- Free-running rear wheel of a small indoor toy robot.
- Datum: the wheel's centre on its axle, which stands 12 mm above the floor.
- Axle: fixed steel pin, 3 mm across. Its head, 5.5 mm across, is 3.7 mm outboard of the centre; the chassis wall is 3.8 mm inboard.
- Wheel arch: its roof is 14 mm above the axle.
- Load: about 1.2 N in use, at up to 0.3 m/s; drops from 0.9 m with the whole toy, 675 g.
- No oiling in service. Household dust and hair.
- It need not grip, as the front wheels drive.
- 200,000 a year.

The load is so small that a plain bore on the steel pin will do: 1.2 N over 3.2 × 7 mm is 0.05 MPa. Polypropylene runs dry on steel and bends rather than cracks in a fall, so the wheel needs no bush and no tyre.

It is 24 mm across and 7 mm wide, which leaves 0.2 mm to the pin's head and 0.3 mm to the chassis. The 3.2 mm bore runs the full width to keep the wheel upright.

Hub, web and rim are 1.4 to 2 mm thick, so they cool evenly in the mould. The web sits in the middle, and both sides are open. The tread falls 0.06 mm from its middle to each edge. That is about 1° of draft, and the mould parts at the crown.

CAD program (build123d, mm):

```python
"""Rear wheel."""

import math
from build123d import *

CUT = Mode.SUBTRACT
DRAFT = 0.75
REAR_D = 24
REAR_W = 7
REAR_PIN = 3


def tan(degrees):
    return math.tan(math.radians(degrees))


def outline(corners, z=0, tilt=0):
    """A closed wire through corners (x, y, corner radius) at height z, on a plane that rises along y by tilt."""
    def spot(p):
        return Vector(p.X, p.Y, z + p.Y * tan(tilt))
    arcs = []
    for a, b, c in zip([corners[-1], *corners], corners, [*corners[1:], corners[0]]):
        at, u, v = Vector(b[:2]), (Vector(a[:2]) - Vector(b[:2])).normalized(), (Vector(c[:2]) - Vector(b[:2])).normalized()
        half, r = math.radians(u.get_angle(v)) / 2, sum(b[2:])
        arcs.append([spot(at + u * (r / math.tan(half))), spot(at + (u + v).normalized() * (r / math.sin(half) - r)), spot(at + v * (r / math.tan(half)))] if r else [spot(at)])
    edges = []
    for arc, after in zip(arcs, [*arcs[1:], arcs[0]]):
        if len(arc) > 1 and tilt:
            flat = Edge.make_three_point_arc(*(Vector(p.X, p.Y) for p in arc))
            edges.append(Edge.make_spline([spot(flat @ (k / 6)) for k in range(7)], parameters=list(range(7))))
        elif len(arc) > 1:
            edges.append(Edge.make_three_point_arc(*arc))
        edges.append(Edge.make_line(arc[-1], after[0]))
    return Wire(edges)


def post(d, z0, z1, at=(0, 0), draft=DRAFT):
    """A boss or hole, d across at z0, which grows toward z1."""
    plane = Plane((*at, z0), x_dir=(0.6, 0.8, 0), z_dir=(0, 0, z1 - z0))
    high = abs(z1 - z0)
    return Solid.make_cone(d / 2, d / 2 + high * tan(draft), high, plane) if draft else Solid.make_cylinder(d / 2, high, plane)


def pin(d, z0, z1, at=(0, 0)):
    return post(d, z0, z1, at, 0)


def turned(corners):
    """A profile (radius, z, corner radius) revolved about z."""
    return Solid.revolve(Face(Plane.XZ * outline(corners)), 360, Axis.Z)


def spot(place, x=0, y=0, z=0):
    return [round(v, 2) for v in (place * Pos(x, y, z)).position]


r, half = REAR_D / 2, REAR_W / 2
with BuildPart() as disc:
    add(turned([(0, -half), (3, -half), (3.1, -1), (r - 2.1, -1), (r - 2, -half), (r - 0.06, -half, 1.2), (r, 0), (r - 0.06, half, 1.2), (r - 2, half), (r - 2.1, 1), (3.1, 1), (3, half), (0, half)]))
    add(pin(REAR_PIN + 0.2, -half, half), mode=CUT)

result = disc.part
```
